Design the base of the moving frame in a two-stage lift. x runs from the middle, y rearward.

**Stands on it:** two 50 mm square posts at x = ±265, y = -358, with 12 mm rails in front; two lift cylinders, 60 across, at x = ±327, y = -232, each held by an M20 bolt from below.

**Passes through it:** two cylinder barrels, 50 across, at x = ±327, y = -362.

**Passes by it:** the fixed mast's rails and posts, at |x| = 220 to 290, from y = -260 rearward; the carriage, whose rear face is y = -410 and whose ribs begin at |x| = 391.

Each lift cylinder can pull its bolt upward with 22.6 kN when the load is stuck. The base dips into silty water. We build 40 a year.

Everything meets in one plane, so one 20 mm plate of S355 does the job. It is plasma-cut, which suits this thickness and an outline with no close fits.

The main strip runs from y = -406 to -278: 4 mm behind the carriage and 18 ahead of the fixed rails. The lift cylinders stand further back, beside the fixed posts. Two wings reach them, starting at x = 295, which leaves 5 mm to those posts. The outside at x = 365 stays 26 mm clear of the carriage's ribs.

The load on the wings sets the thickness. At a wing's root, 22.6 kN acts 46 mm behind the main strip on a section 70 wide: 1.04 kN m over 70 × 20² / 6 = 4,667 mm³ is 223 MPa. But only the posts hold the strip, and a weaker section runs past the post's rear outer corner and through the middle of the passing barrel's hole. It is 128.5 mm long without the hole, and the load acts 102.3 mm from it: 2.31 kN m over 128.5 × 20² / 6 = 8,567 mm³ is 270 MPa on average. S355 this thick yields at 345, so the plate holds, with 28% in hand on that average and less right at the post's corner.

Holes of 56 mm give the passing barrels 3 mm all round. The bolt holes are 22 mm for M20, so that the cylinders can find their line.

The model, in CadQuery:

```python
"""Mast foot."""

import cadquery as cq

CLEAR = {3: 3.4, 4: 4.5, 5: 5.5, 6: 6.6, 8: 9, 10: 11, 12: 13.5, 16: 17.5, 20: 22}  # ISO 273 medium
SIDES = (1, -1)  # of the middle, x = 0
POST = 50
POST_X = 265
MAST_HALF = POST_X + POST / 2
PORTAL_Y = -260
SHORT_Y = -395
FOOT_T = 20
SHORT_CAP_HALF = 365
RAM_X, MAIN_RAM_Y, SECOND_RAM_Y = 327, -232, -362

front, middle, back = SHORT_Y - 11, PORTAL_Y - 18, MAIN_RAM_Y + 35
wing = MAST_HALF + 5

result = (
    cq.Workplane("XY")
    .polyline([
        (-SHORT_CAP_HALF, front),
        (SHORT_CAP_HALF, front),
        (SHORT_CAP_HALF, back),  # wings under the main cylinders
        (wing, back),
        (wing, middle),
        (-wing, middle),
        (-wing, back),
        (-SHORT_CAP_HALF, back),
    ])
    .close()
    .extrude(FOOT_T)
    .edges("|Z").edges("<Y or >Y").fillet(6)
    .faces(">Z").workplane(origin=(0, 0, 0))
    .pushPoints([(s * RAM_X, MAIN_RAM_Y) for s in SIDES])
    .hole(CLEAR[20])
    .pushPoints([(s * RAM_X, SECOND_RAM_Y) for s in SIDES])
    .hole(56)
)
```
